In an octal relay socket, a corner terminal must be joined to a relay pin that sits well inboard of it, at 15 A with little loss. With the origin on the socket's axis at the panel face, the 3.5 mm clamp screw is at (14.4, 17.9), pressing at height 11.9 onto this part and a steel nut under it, inside a 7.1 × 6.9 mm window. The 2.36 mm pin is at (8.06, 3.34) and reaches down to height 13.1 from a roof at 22.6; it needs about 12 N of grip over repeated relay changes. A post bears under the pin at height 8.2. A panel screw at (16.4, 0) is walled off at 3.8 mm radius below height 12 and 6.7 mm above it. Above height 12 a round wall also lies 11.3 mm from the axis. We use 400,000 a year, in a dry cabinet.

The path has to bend round a panel screw and still end in a spring, so the part is one progressive-die stamping in 0.8 mm three-quarter-hard brass, nickel plated. One piece leaves no joint to heat up.

From the 7 × 6.8 mm pad a 4.8 mm leg drops to the run. The run's edge is cut at 45° and passes the screw's wall with about 0.4 mm to spare. It narrows to 2.6 mm for only 0.8 mm beside the receptacle.

Two leaves stand on the run with a 1.75 mm throat, and the pin moves each by about 0.3 mm. With 11.2 mm from heel to throat and 6 N per leaf, the heel carries about 190 MPa, half of yield. The leaves taper from 3.3 to 2.2 mm in width. At full width they would run into the 6.7 mm wall higher up.

CAD program (build123d, mm):

```python
"""Outer contact right."""

from math import cos, radians, sin, tan
from build123d import *

HEIGHT = 24.6
PLAY = 0.1
FLOOR_Z = 11.8
SCREW_Y = 17.9
PITCH = 9.6
PIN_CIRCLE = 17.45
PIN_ANGLE = 22.5
PIN_NEAR, PIN_FAR = (PIN_CIRCLE / 2 * f(radians(PIN_ANGLE)) for f in (sin, cos))
ROOF = 2
SLACK = 0.2
ROOF_Z = HEIGHT - ROOF
STRIP_T = 0.8
BEND_R = 0.65
CORNER_R = 0.3
PAD_W, PAD_L, PAD_HOLE, PAD_Z = 7, 6.8, 3.7, FLOOR_Z + PLAY
TONGUE_W, TONGUE_H = 2.8, 2.6
NECK_W, NECK_L, RUN_X, RUN_Y = 2.6, 0.8, 12.4, 10.4
OUTER_LEG_W, INNER_LEG_W, LEG_Y, LEG_DROP = 4.8, PITCH - 2 * PIN_NEAR + NECK_W, 13, 2.9
LEAF_LEAN, LEAF_FLARE, THROAT, LEAF_Z = 6.1, 13, 1.75, ROOF_Z - 2 * SLACK
LEAF_SIDE, LEAF_ROOT = 1.1, 2.2  # from the pin's axis toward the socket's middle, and toward the run
LEAF_EDGE = ((LEAF_ROOT, 9.9), (1.4, 11.8), (LEAF_SIDE, LEAF_Z))
RUN_Z = PAD_Z - LEG_DROP - STRIP_T
LEG_FOOT_Y = LEG_Y - STRIP_T / 2 - BEND_R
TONGUE_Y = SCREW_Y + PAD_L / 2 + BEND_R + STRIP_T


def level(z):
    return Plane.XY.offset(z)


def leaf_line():
    """Corners of the middle line of one leaf, across the receptacle: heel, throat, tip."""
    lean, radius = radians(LEAF_LEAN), BEND_R + STRIP_T / 2
    heel = Vector(NECK_W / 2 + radius * tan(radians(90 + LEAF_LEAN) / 2), RUN_Z + STRIP_T / 2)
    throat_x = (THROAT + STRIP_T) / 2
    throat = Vector(throat_x, heel.Y + (heel.X - throat_x) / tan(lean))
    return heel, throat, Vector(throat_x + (LEAF_Z - throat.Y) * tan(radians(LEAF_FLARE)), LEAF_Z)


def run_outline(outer):
    """The flat run of a right-hand strip, from the foot of its leg round the receptacle and back."""
    neck, clear = NECK_W / 2, LEAF_ROOT + NECK_L
    if outer:
        x, y, near, far = PIN_FAR, PIN_NEAR, 1.5 * PITCH - OUTER_LEG_W / 2, 1.5 * PITCH + OUTER_LEG_W / 2
        return [(near, LEG_FOOT_Y), (near, RUN_Y), (x + clear, y + neck), (x - LEAF_SIDE, y + neck), (x - LEAF_SIDE, y - neck),
                (RUN_X, y - neck), (far, y - neck + far - RUN_X), (far, LEG_FOOT_Y)]
    x, y, far = PIN_NEAR, PIN_FAR, (PITCH + INNER_LEG_W) / 2
    return [(x - neck, LEG_FOOT_Y), (x - neck, y - LEAF_SIDE), (x + neck, y - LEAF_SIDE), (x + neck, y + clear), (far, y + clear), (far, LEG_FOOT_Y)]


outer = True

run = run_outline(outer)
pad_x, leg_w = (run[0][0] + run[-1][0]) / 2, run[-1][0] - run[0][0]
pad_z, run_z = PAD_Z - STRIP_T / 2, RUN_Z + STRIP_T / 2
side = Plane.YZ.offset(pad_x)
across = Plane((PIN_FAR, PIN_NEAR), (0, 1, 0), (1, 0, 0)) if outer else Plane((PIN_NEAR, PIN_FAR), (-1, 0, 0), (0, 1, 0))
leaf = [(p.X, p.Y) for p in leaf_line()]
bent = [(side, [(LEG_FOOT_Y - PLAY, run_z), (LEG_Y, run_z), (LEG_Y, pad_z), (SCREW_Y, pad_z)], leg_w),
        (across.offset((LEAF_ROOT - LEAF_SIDE) / 2), [(-u, z) for u, z in leaf[::-1]] + leaf, LEAF_ROOT + LEAF_SIDE)]
if not outer:
    tongue_y = TONGUE_Y - STRIP_T / 2
    bent.append((side, [(SCREW_Y, pad_z), (tongue_y, pad_z), (tongue_y, PAD_Z - TONGUE_H)], TONGUE_W))
with BuildPart() as strip:
    with BuildSketch(level(RUN_Z)):
        Polygon(*run, align=None)
    with BuildSketch(level(PAD_Z - STRIP_T)), Locations((pad_x, SCREW_Y)):
        RectangleRounded(PAD_W, PAD_L, CORNER_R)
    extrude(amount=STRIP_T)
    for plane, corners, width in bent:
        with BuildSketch(plane):
            with BuildLine():
                FilletPolyline(*corners, radius=BEND_R + STRIP_T / 2)
            trace(line_width=STRIP_T)
        extrude(amount=width / 2, both=True)
    # The leaves narrow toward their tips, which evens their stress and clears the walls above height 12
    with BuildSketch(across.rotated((0, 0, -90))):
        Polygon(*LEAF_EDGE, (LEAF_SIDE, ROOF_Z), (LEAF_ROOT, ROOF_Z), align=None)
    extrude(amount=PIN_NEAR, both=True, mode=Mode.SUBTRACT)
    with Locations((pad_x, SCREW_Y, PAD_Z)):
        Hole(PAD_HOLE / 2, STRIP_T)

result = strip.part
```
